Two cable plugs at the back of a robot would stand far out if their sockets sat on the outside. This part sets the sockets back into the base.

Requirements, in mm from the centre of the mouth, seen from behind the robot:
- It joins permanently to the back of a 1.52 stainless plate, round a window 74 wide and 92 high.
- Power socket: M28 thread at (18, 12); its plug is 34 across.
- Signal socket: M20 at (-18, 12); plug 27 across.
- Battery holder: M20 at (0, -26).
- Each plug is released by a sleeve 49 to 72 from the socket's seat, which fingers must reach from outside.
- Two earth studs go on the back at (±24, -28).
- Room behind the plate: 96 wide; 52 deep at the bottom, where the edge of a circuit board stands 43 to 45 below the centre, and more above it.
- Hand forces only; indoors. Yearly need: 1,000.

The sleeves set the depth. With the sockets' seat 50 mm inside the plate's outer face, a sleeve that runs from 49 to 72 mm stands out by 22 mm, and the plug's body in front of the sleeve is sheltered. The tray's back then lies 50 mm behind the plate and clears the circuit board by 2 mm, so the tray can't be made deeper by more than that.

A tray folded from one laser-cut blank gives floor and four walls without a drawing tool. Stainless 304 of 1.52 mm matches the plate for welding and gives the earth studs bare metal. The inside bend radius equals the sheet's thickness.

Inside, the tray measures 74 x 92 mm, like the window, so its edges butt on the plate's back. The power plug then clears the side wall by 2 mm and the signal plug by 5.5 mm. The walls run on almost to the corners and leave gaps of a few tenths of a millimetre, so the corners need no weld. The three round holes are 0.3 mm over their threads.

The part in CadQuery (millimetres):

```python
"""Connector niche. A folded tray, welded behind the connector plate, in which the controller's plugs sit.

z = 0 is the back of its floor, and its mouth lies at z = 50; x and y run from the mouth's centre.
The places in the constants count y from the base's underside, NICHE_Y below that centre."""

import cadquery as cq

SHEET_T = 1.52
NICHE_W, NICHE_H, NICHE_DEPTH, NICHE_Y, NICHE_LAP = 74, 92, 50, 56, 1.3
POWER_AT, SIGNAL_AT = (18, 68), (-18, 68)
POWER_THREAD = 28  # circular connector, size 28
SIGNAL_THREAD = 20  # size 23
BATTERY_AT = (0, 30)
HOLDER_THREAD = 20

NICHE_HOLES = [(d + 0.3, (x, y - NICHE_Y)) for d, (x, y) in ((POWER_THREAD, POWER_AT), (SIGNAL_THREAD, SIGNAL_AT), (HOLDER_THREAD, BATTERY_AT))]

t, r = SHEET_T, SHEET_T


def side(half, width, turn):
    """Half of the floor with the bend and the wall at its end, turned about z."""
    folded = (
        cq.Workplane("XZ")
        .lineTo(half - r, 0)
        .tangentArcPoint((half + t, t + r), relative=False)
        .lineTo(half + t, NICHE_DEPTH)
        .lineTo(half, NICHE_DEPTH)
        .lineTo(half, t + r)
        .tangentArcPoint((half - r, t), relative=False)
        .lineTo(0, t)
        .close()
        .extrude(width / 2 - r, both=True)
    )
    # the walls nearly close the corners
    wall = (
        cq.Workplane("XY", origin=(half, 0, 2 * t + r))
        .box(t, width - 2 * r + 2 * NICHE_LAP, NICHE_DEPTH - 2 * t - r, centered=(False, True, False))
    )
    return folded.union(wall).rotate((0, 0, 0), (0, 0, 1), turn)


niche = (
    side(NICHE_W / 2, NICHE_H, 0)
    .union(side(NICHE_W / 2, NICHE_H, 180))
    .union(side(NICHE_H / 2, NICHE_W, 90))
    .union(side(NICHE_H / 2, NICHE_W, 270))
)
for d, centre in NICHE_HOLES:
    niche = niche.cut(cq.Workplane("XY").moveTo(*centre).circle(d / 2).extrude(t))

result = niche
```
